This gland closes the front of a 10 bar air cylinder, guides its 12.66 mm chromed rod and stops the piston. From the joint face, the cylinder has a seat 50 mm across and 3 mm deep, then a 44.45 mm bore; the piston's flat face must stop 13.8 mm down, and air enters through a 2.5 mm drilling centred 12.3 mm down. Above the joint a housing clamps down around a 28 mm well, where a 26 mm spool on the rod comes within 2 mm of the joint and chips may gather. The rod presses sideways with up to 800 N, and production is 500 a year.

Rod bearing, seals and stop must share 13.8 mm below the joint. I turn the gland from 6061-T6, with spigot, rod hole and seal grooves in one chucking.

The rod runs in a bought PTFE-lined bush, 9.53 mm long, which bears 800 / (12.7 × 9.53) = 6.6 MPa. A hub 1.5 mm high carries it forward, which frees length for the seal and lifts its mouth above settled dirt; the spool still clears the hub by 0.5 mm. The rod's hole is 13 mm, so the aluminium stays off the chrome.

A four-lobed rod seal sits behind the bush, and an O-ring seals the 44.4 mm spigot in the bore.

The flange is 2.8 mm thick in its 3 mm seat, so housing and cylinder close on each other, not on the gland. A 26 mm boss, 2.5 mm high, meets the piston and leaves an open ring at the air drilling.

The model, in CadQuery:

```python
"""Gland."""

import cadquery as cq

EDGE = 0.4  # broken edge
LEAD = 0.5  # lead-in of holes and pilots
RUNNING = 0.05  # play of the spigot in the bore, taken off the spigot
BLOCK_H = 47.5
BORE, REAR_WALL, STROKE = 44.45, 5, 12.7  # 1 3/4 in bore, 1/2 in stroke
BORE_FLOOR = REAR_WALL - BLOCK_H
ROD_SEAL_GROOVE = (17.3, 3)
GLAND_GROOVE = (41.7, 2.4)
PISTON_H = 16
BOSS_D, BOSS_H = 26, 2.5  # the gland's stop face for the piston, with room for air round it
ROD_BORE = 12.7
GLAND_H = -BORE_FLOOR - PISTON_H - STROKE
GLAND_FLANGE_D, GLAND_FLANGE_H, GLAND_HOLE = 49.6, 2.8, 13  # the flange is thinner than its seat, so the body joint closes
GLAND_RING_Z, ROD_SEAL_Z = -7.5, -11
HUB_D, HUB_H = 20, 1.5  # carries the bush forward, and lifts its mouth off the well's floor, where dirt settles
ROD_BUSH_D = 15.08
ROD_BUSH_SEAT_H = 9.8


def half_section(*corners):
    """Half the section of a round piece, through corners given as radius and height."""
    return cq.Workplane("XZ").polyline(corners).close()


def groove(mouth_d, bottom_d, width, z):
    """Section of a square groove whose middle is at z."""
    return half_section(*[(d / 2, z + side * width / 2) for d, side in ((mouth_d, -1), (bottom_d, -1), (bottom_d, 1), (mouth_d, 1))])


flange, r, boss, seat, hole = GLAND_FLANGE_D / 2, (BORE - RUNNING) / 2, BOSS_D / 2, ROD_BUSH_D / 2, GLAND_HOLE / 2
rim, hub, floor = BOSS_H - GLAND_H, HUB_D / 2, HUB_H - ROD_BUSH_SEAT_H
section = half_section((hub, 0), (flange - EDGE, 0), (flange, -EDGE), (flange, -GLAND_FLANGE_H), (r, -GLAND_FLANGE_H), (r, rim + LEAD), (r - LEAD, rim),
                       (boss, rim), (boss, EDGE - GLAND_H), (boss - EDGE, -GLAND_H), (hole + EDGE, -GLAND_H), (hole, EDGE - GLAND_H),
                       (hole, floor), (seat, floor), (seat, HUB_H - LEAD), (seat + LEAD, HUB_H), (hub - EDGE, HUB_H), (hub, HUB_H - EDGE))
grooves = [groove(BORE, *GLAND_GROOVE, GLAND_RING_Z), groove(ROD_BORE, *ROD_SEAL_GROOVE, ROD_SEAL_Z)]

gland = section.revolve(360, (0, 0, 0), (0, 1, 0))
for ring in grooves:
    gland = gland.cut(ring.revolve(360, (0, 0, 0), (0, 1, 0)))

result = gland
```
